- Stiffener that holds up a 12 mm steel deck between two rolled channels. Datum: x from the first channel's web face, depth from the deck's underside.
- First channel, UPN 160: its upper flange reaches x = 57 and is 12.5 mm deep at the web, 8 at the tip. Its lower flange begins about 147 mm down.
- Second channel, UPN 240: its web face is at x = 482. Its upper flange reaches back to x = 407, 15.5 mm deep at the web and 9.5 at the tip.
- Both channels have rounded flange roots. The part is welded to both webs.
- Deck load at test: 13.2 kN/m along the part.
- Two per cart, 120 a year; indoors, painted with the frame.

The rib must reach both webs and still touch the deck between the flanges. I laser-cut it from 10 mm S235, 482 mm long, with a notch at each upper corner. The notches follow the flanges' taper with at least 1.5 mm of gap, and a 15 mm snipe clears the rounded roots. Endways each notch runs 3 mm past its flange's tip, to x = 60 and x = 404: if it ended level with the tip, a flange rolled 2 mm too wide would hold the rib 2 mm off its web. That leaves 344 mm of straight edge under the deck.

It is 120 mm high, so its lower edge passes well above the smaller channel's lower flange and needs no notch there.

Bending is mild: 13.2 × 0.482²/8 = 0.38 kN m on 10 × 120²/6 = 24,000 mm³ is 16 MPa.

The part in FreeCAD (millimetres):

```python
"""Grid rib, drawn with x from the cart's middle toward its rear end and y up from the floor: the first channel's web face is at x = 1108, the deck's underside at y = 688."""

import math
import FreeCAD as App
import Part
from FreeCAD import Vector

SIDE_L = 3000
CORNER_R = 100
LENGTH = SIDE_L + 2 * CORNER_R
DECK_Z = 700
DECK_T = 12
UNDER = DECK_Z - DECK_T
BAND_W = 85
BAND_T = 10
STATION = 1100
BEAM_END, BAND_TIP = LENGTH / 2 - BAND_T, LENGTH / 2 - BAND_W
RIB_T = 10
SNIPE = 15
CROSS_W = 65
CROSS_T = 8
BAND_NOTCH, CROSS_NOTCH = (17, 11), (14, 9.5)  # at root and tip: the tapered flanges of UPN 240 and UPN 160 (DIN 1026), and 1.5 of gap
TIP_GAP = 3  # endways, past the flange's tip: a flange may be rolled 2 too wide
GRID_H = 120


def notch(web, tip, depths):
    """The upper corner of a plate that goes into a channel, from the channel's web to just past the tip of its flange."""
    end = tip + math.copysign(TIP_GAP, tip - web)
    return [(web, UNDER - depths[0] - SNIPE), (web + math.copysign(SNIPE, tip - web), UNDER - depths[0]), (end, UNDER - depths[1]), (end, UNDER)]


start, low = STATION + CROSS_T, UNDER - GRID_H
points = [(start, low), (BEAM_END, low), *notch(BEAM_END, BAND_TIP, BAND_NOTCH), *notch(start, STATION + CROSS_W, CROSS_NOTCH)[::-1]]
profile = Part.makePolygon([Vector(x, y, 0) for x, y in points + points[:1]])

result = Part.Face(profile).extrude(Vector(0, 0, RIB_T))
Part.show(result)
```
